One a year is needed of a foot that holds a 1.3 GHz antenna upright on top of a 15 mm square tube, an arm of a multicopter. The antenna weighs 9 g and stands on a 6 mm stem, with three wire lobes reaching 50 mm out; its 1.8 mm lead leaves to one side, 9 mm above the tube. Two holes for M3, 9 mm either side of the stem along the tube, run right through it to a video transmitter held 8 mm below, whose M3 threads are 6.5 mm deep, and the same screws should hold both.

The wide lobes shake the stem, so it wants a deep socket: 14 mm deep and 6.2 mm wide, with 6 mm of solid material beneath. The stem is glued in.

Two M3 x 40 screws go down through the block, the tube and the gap into the transmitter. Their heads sit in counterbores 8 mm deep, 12 mm above the tube. That leaves 40 - 12 - 15 - 8 = 5 mm in the 6.5 mm threads, so a stock length fits without bottoming. Counterbores of 6.2 mm pass the 5.5 mm heads and leave 2.8 mm of wall to the stem's socket.

The block measures 28 x 22 x 20 mm. A slot 4 mm wide lets the lead out 9 mm above the tube. It runs from the socket out to the side face and up through the top, so that stem and lead go in together. With a plain side hole the stem couldn't be pushed home: its 1.8 mm lead leaves it 3 mm above its foot, and the socket is only 0.2 mm wider than the stem. The 6 mm stem can't slip out sideways through the slot. PA12 doesn't screen the antenna, and printing it from powder needs no tool for the one piece.

The model, in CadQuery:

```python
"""Antenna mount."""

import cadquery as cq

MAST_SCREWS = 18
MAST_BLOCK = (28, 22, 20)
MAST_D = 6
MAST_SOCKET = 14
MAST_BORES = (6.2, 8)

mount = (
    cq.Workplane("XY")
    .box(*MAST_BLOCK, centered=(True, True, False))
    .edges("|Z")
    .fillet(3)
    .faces(">Z")
    .edges()
    .chamfer(1)
    .faces(">Z")
    .workplane(origin=(0, 0, MAST_BLOCK[2]))
    .cskHole(MAST_D + 0.2, MAST_D + 1.2, 90, depth=MAST_SOCKET)
    .faces(">Z")
    .workplane(origin=(0, 0, MAST_BLOCK[2]))
    .rarray(MAST_SCREWS, 1, 2, 1)
    .cboreHole(3.4, MAST_BORES[0], MAST_BORES[1])
)

# the aerial's lead goes in from above, with the stem
lead_slot = (
    cq.Workplane("XZ", origin=(0, 0, MAST_BLOCK[2]))
    .slot2D(2 * (MAST_SOCKET - 3) + 4, 4, 90)
    .extrude(-MAST_BLOCK[1])
)

result = mount.cut(lead_slot)
```
